Inside the rear bell of a small stepper, the coil ends have to be joined to six flying leads. Please design the board for this.

Datum is the motor axis, with 0° toward the lead exit. The board rests on an insulator with four 1.4 mm pins on an 18.4 mm radius, at ±22.5° and ±67.5°. A bearing hub, 20.7 mm across at the board's height, stands up through the middle. Around it the bell leaves an eight-sided room, 19.3 mm from axis to flat, with its corners at the pins' angles. At 0° the leads' grommet, 12 mm wide, reaches in to 18.4 mm from the axis. Only 1.5 mm of height is free at the pins, but 2.9 mm where the leads lie.

The leads are 1.2 mm thick and arrive flat, side by side at 1.4 mm pitch, centred on 0°. The coil wire is 0.45 mm. Each phase has a start, a finish and a centre tap, and two wires meet at each tap. Current is 1.68 A, and the copper nearby may reach 120 °C. We make 20,000 motors a year.

The hub rules out a full disc, and only the side near the leads needs connections. So the board is an arc of 156°, just enough to take in all four pins. Its 23 mm inner diameter clears the hub by just over 1.1 mm, and its outer edge follows the eight-sided room at 18.2 mm, 0.2 mm short of the grommet. Round lobes of 1.7 mm radius reach into the room's corners, to leave 0.95 mm of board round each 1.5 mm pin hole. At that size, though, the two beside the grommet would come within 0.05 mm of its ends, and the play at the pins could use that up. Their radius is therefore 1.5 mm, which clears the grommet by nearly 0.2 mm and still leaves 0.75 mm of board round those holes.

FR4 of 0.8 mm leaves 0.7 mm of the height for the pin heads.

The coil ends come up through six 1.2 mm holes on a 15.4 mm radius, at 35°, 45° and 55° on either side, one group for each phase. Two 0.45 mm wires side by side need 0.9 mm, so a tap fits the same hole as a single end. The middle stays free of holes: there the leads lie flat and are soldered to the surface, in line with their exit.

Bare FR4 with holes would join nothing. So the face with the leads carries six solder pads of 3 x 1 mm, centred 15.7 mm out, and a track from each pad to its hole, 0.8 mm wide in 35 µm copper, which 1.68 A warms by less than 10 °C. The holes are plated, which takes a ring on both faces; the rings are 2 mm across. On either side the outermost lead goes to 35°, the next to 45° and the innermost to 55°; the two longer tracks pass between the holes and the inner edge, so none cross, and at least 0.4 mm of bare board parts each conductor from the next.

The part in CadQuery (millimetres):

```python
"""Terminal board."""

import cadquery as cq
from math import atan2, cos, degrees, hypot, radians, sin, sqrt

FRAME = 42
POLES = 8
YOKE = 18.4
HALF_POLE = 180 / POLES
POST_D = 1.4
POST_R = 18.4
BOARD_T, BOARD_BORE, BOARD_SPAN, POST_HOLE_D = 0.8, 23, 156, 1.5
COIL_PAD_R, COIL_PAD_ANGLES, COIL_PAD_HOLE = 15.4, (35, 45, 55), 1.2
COIL_RING_D = 2
LEAD_PITCH, PAD_R, PAD_L, PAD_W = 1.4, 15.7, 3, 1  # solder pads of the leads
COPPER_T, TRACK_W = 0.035, 0.8
TRACK_RADII = (15.2, 13.6, 12.4)  # of the tracks to the holes at COIL_PAD_ANGLES


def polar(radius, angle):
    return radius * cos(radians(angle)), radius * sin(radians(angle))


BOARD_HOLES = [polar(POST_R, k * HALF_POLE) for k in (-3, -1, 1, 3)]
COIL_PADS = [polar(COIL_PAD_R, a) for a in (*(-a for a in COIL_PAD_ANGLES), *COIL_PAD_ANGLES[::-1])]
LEAD_PADS = [(PAD_R, (k - 2.5) * LEAD_PITCH) for k in range(6)]


def board_plate():
    """A sector of an octagon, with a round lobe about each post at its corners."""
    apothem = YOKE - 0.2
    side = BOARD_SPAN / 2
    side_r = apothem / cos(radians(90 - side))
    outer, inner = POST_D / 2 + 1, POST_D / 2 + 0.8  # inner is smaller, to clear the grommet

    outline = cq.Workplane("XY").moveTo(*polar(BOARD_BORE / 2, -side)).lineTo(*polar(side_r, -side))
    for k, lobe_r in zip((-3, -1, 1, 3), (outer, inner, inner, outer)):
        angle = k * HALF_POLE
        # where the lobe meets the flats, from the middle of each flat
        rise = apothem - POST_R * cos(radians(HALF_POLE))
        reach = POST_R * sin(radians(HALF_POLE)) - sqrt(lobe_r**2 - rise**2)
        meet_r = hypot(apothem, reach)
        swing = HALF_POLE - degrees(atan2(reach, apothem))
        outline = outline.lineTo(*polar(meet_r, angle - swing)).threePointArc(
            polar(POST_R + lobe_r, angle), polar(meet_r, angle + swing)
        )
    plate = (
        outline.lineTo(*polar(side_r, side))
        .lineTo(*polar(BOARD_BORE / 2, side))
        .threePointArc((BOARD_BORE / 2, 0), polar(BOARD_BORE / 2, -side))
        .close()
        .extrude(BOARD_T)
        .edges("|Z")
        .fillet(1)
    )
    post_holes = cq.Workplane("XY").pushPoints(BOARD_HOLES).circle(POST_HOLE_D / 2).extrude(BOARD_T)
    return plate.cut(post_holes)


def copper_layer():
    """The pads of the leads, and from each a track that runs inward, round the hub and out to its hole."""
    face = cq.Workplane("XY", origin=(0, 0, BOARD_T))  # the face with the leads
    copper = face.pushPoints(LEAD_PADS).rect(PAD_L, PAD_W).extrude(COPPER_T)
    for (x, y), angle, r in zip(LEAD_PADS[::-1], COIL_PAD_ANGLES, TRACK_RADII):  # from the outermost lead inward
        end = angle + 2  # a little past the hole, to fill the corner
        wedge = (
            face.polyline([polar(y / sin(radians(end)), end), (FRAME, y), polar(FRAME, end)])
            .close()
            .extrude(COPPER_T)
        )
        arc = face.circle(r + TRACK_W / 2).circle(r - TRACK_W / 2).extrude(COPPER_T).intersect(wedge)
        inward = x - r + TRACK_W / 2
        lead = face.center(x - inward / 2, y).rect(inward, TRACK_W).extrude(COPPER_T)
        outward = (
            face.center((COIL_PAD_R + r) / 2, 0)
            .rect(COIL_PAD_R - r, TRACK_W)
            .extrude(COPPER_T)
            .rotate((0, 0, 0), (0, 0, 1), angle)
        )
        track = arc.union(lead).union(outward)
        copper = copper.union(track).union(track.mirror("XZ"))
    return copper


# plated holes, with a ring on both faces
coil_pads = cq.Workplane("XY", origin=(0, 0, -COPPER_T)).pushPoints(COIL_PADS)
rings = coil_pads.circle(COIL_RING_D / 2).extrude(BOARD_T + 2 * COPPER_T)
holes = coil_pads.circle(COIL_PAD_HOLE / 2).extrude(BOARD_T + 2 * COPPER_T)

result = board_plate().union(copper_layer()).union(rings).cut(holes)
```
